This is the nose skin of an indoor delivery robot. Datum: centreline at the nose's foot; y toward the tail, heights from the floor.
1. Covers a frame 501 mm wide with corners cut at 45°, from 42 high, back to the wheel arch at y = 306.
2. Slides on from the front round an upright neck, 390 wide, front at y = 104.5, corners cut 52 × 35, reaching down to 155.
3. Stays under a scanner that hangs to 199 at x = 205, y = 104.
4. Held through blocks glued inside, with screws at (±242, 192), (±242, 262) and (±60, 12).
5. Left side: a stop button's cup, 54.6 across, at y = 156, 142 high; a bumper lead at y = 227, 51 high.
6. The roof slopes to the front and carries two lights, 126 × 20, and a camera housing with two 2.9 mm screws 56 apart and its leads.
7. A bumper strip bonds round the foot. Knocks and splashes.
8. 150 a year, so tooling must stay cheap.

At 150 a year a large injection mould doesn't pay, so I vacuum-form the cover in ABS over one tool and trim it on a router. The wall is 2.5 mm.

Forming sets the shape. The skirts lean in by 1° to leave the tool, and nothing is undercut. The corners are cut 85 × 85 mm and blended at R35, and the roof's edge is rounded by 6 mm. The roof rises at 21° from 127 mm at the nose and rolls over at R60 to a top at 197 mm, just under the scanner. The slope gives lights and camera housing a flat seat.

The opening for the neck runs out at the back edge, so the cover slides on, and it leaves 1 mm all round. The stop cup gets a 55 mm hole and the bumper lead a 5 mm one. Under each light a slot, 114 × 15.5 mm seen from above and 118 × 16 mm along the slope, leaves a rim of about 2 mm at the sides and 4 mm at the ends for the lens to sit on. Two 3.4 mm holes and one of 30 mm serve the camera housing.

The model, in CadQuery:

```python
"""Front cover.

y counts from the middle of the robot's body, 417.5 mm behind the nose's foot; heights count from the floor, and +x is the left side.
"""

import math
import cadquery as cq

CLEAR = {2.2: 2.6, 2.9: 3.4, 3: 3.4, 4: 4.5, 5: 5.5, 6: 6.6, 8: 9}
BODY_L, BODY_W, BODY_Y = 835, 508, 15
CORNER, CORNER_R = 85, 35
SKIRT_Z, BROW_Z, LEDGE_Z = 42, 127, 197
SLOPE, CREST_R, EDGE_R = 21, 60, 6
COVER_T = 2.5
COVER_DRAFT = 1  # the skirts lean in to leave the forming tool
ARCH = 96
BUMPER_LEAD, LEAD_HOLE = (-190, 51), 5
STOP_Z = 142
FRONT_STOP_Y = -261
CUP_HOLE = 55
LIGHT_AT = (187, 59)
LIGHT_TURN = 47
LIGHT_SLOT = (114, 15.5)
POD_SCREWS, POD_LEAD, POD_LEAD_D = ((-28, 80), (28, 80)), (0, 76), 30
NECK_W = 390
NECK_L = 646
NECK_Y = 25
NECK_CORNER = (52, 35)
NECK_GAP = 1


def sin(angle):
    return math.sin(math.radians(angle))


def cos(angle):
    return math.cos(math.radians(angle))


def tan(angle):
    return math.tan(math.radians(angle))


def mirrored(half):
    """A whole outline from its half at +x."""
    return [*half, *((-x, y) for x, y in reversed(half) if x)]


def octagon(width, length, cut_x, cut_y):
    x, y = width / 2, length / 2
    return mirrored([(x - cut_x, -y), (x, cut_y - y), (x, y - cut_y), (x - cut_x, y)])


def skirt_lean(z):
    return (z - SKIRT_Z) * tan(COVER_DRAFT)


def side_face(y, z):
    """A spot on a cover's side skirt, facing out."""
    return cq.Plane((BODY_W / 2 - skirt_lean(z), y, z), (0, 1, 0), (cos(COVER_DRAFT), 0, sin(COVER_DRAFT)))


BROW = cq.Plane((0, -BODY_L / 2, BROW_Z), (1, 0, 0), (0, -sin(SLOPE), cos(SLOPE)))
LIGHTS = [cq.Location((side * LIGHT_AT[0], LIGHT_AT[1], 0), (0, 0, 1), side * LIGHT_TURN) for side in (1, -1)]


def body_plan(inset):
    cut = CORNER - inset * (2 - math.sqrt(2))
    points = octagon(BODY_W - 2 * inset, BODY_L - 2 * inset, cut, cut)
    return cq.Sketch().polygon([*points, points[0]]).vertices().fillet(CORNER_R - inset)


def body_skin(inset, foot):
    """The body's solid, inset from its outside, from the height foot up."""
    end, top = BODY_L / 2 + 10, LEDGE_Z - inset
    low = BROW_Z - inset / cos(SLOPE) - 10 * tan(SLOPE)
    side = (
        cq.Workplane("YZ")
        .polyline(mirrored([(end, 0), (end, low), (end - (top - low) / tan(SLOPE), top)]))
        .close()
        .extrude(BODY_W, both=True)
        .edges("|X and >Z")
        .fillet(CREST_R - inset)
    )
    return (
        cq.Workplane(origin=(0, 0, foot))
        .placeSketch(body_plan(inset + skirt_lean(foot)))
        .extrude(LEDGE_Z, taper=COVER_DRAFT)
        .intersect(side)
        # the roof's rim, without the creases that cross the roof
        .faces()
        .filter(lambda f: f.normalAt().z > 0.5)
        .edges()
        .filter(lambda e: abs(e.Center().x) > 1 or abs(e.Center().y) > BODY_L / 2 - 20)
        .fillet(EDGE_R - inset)
    )


def neck_opening():
    """The cut-out round the neck in the front cover."""
    return (
        cq.Workplane(origin=(0, NECK_Y - BODY_Y, BROW_Z))
        .polyline(octagon(NECK_W, NECK_L, *NECK_CORNER))
        .close()
        .offset2D(NECK_GAP, "intersection")
        .extrude(LEDGE_Z)
        .edges("|Z")
        .fillet(6.5)
    )


def cover_shell(stop_y):
    front = cq.Workplane("XZ", origin=(0, -ARCH - BODY_Y, 0)).rect(2 * BODY_W, 2 * BODY_L).extrude(BODY_L)
    cover = (
        body_skin(0, SKIRT_Z)
        .cut(body_skin(COVER_T, SKIRT_Z - 10))
        .intersect(front)
        .cut(neck_opening())
    )
    for spot, d in (((stop_y, STOP_Z), CUP_HOLE), (BUMPER_LEAD, LEAD_HOLE)):
        cover = cover.cut(cq.Workplane(side_face(*spot)).circle(d / 2).extrude(-2 * COVER_T))
    return cover


def light_slot(light):
    """The opening under a lens, upright as seen from above."""
    middle, along = (
        (BROW.location * light * cq.Location((x, 0, -COVER_T / 2))).toTuple()[0] for x in (0, 1)
    )
    angle = math.degrees(math.atan2(along[1] - middle[1], along[0] - middle[0]))
    return (
        cq.Workplane(origin=(middle[0], middle[1], BROW_Z))
        .slot2D(*LIGHT_SLOT, angle)
        .extrude(LEDGE_Z - BROW_Z)
    )


cover = cover_shell(FRONT_STOP_Y)
for light in LIGHTS:
    cover = cover.cut(light_slot(light))

pod_holes = (
    cq.Workplane(BROW)
    .pushPoints(POD_SCREWS)
    .circle(CLEAR[2.9] / 2)
    .moveTo(*POD_LEAD)
    .circle(POD_LEAD_D / 2)
    .extrude(COVER_T + 1, both=True)
)

result = cover.cut(pod_holes)
```
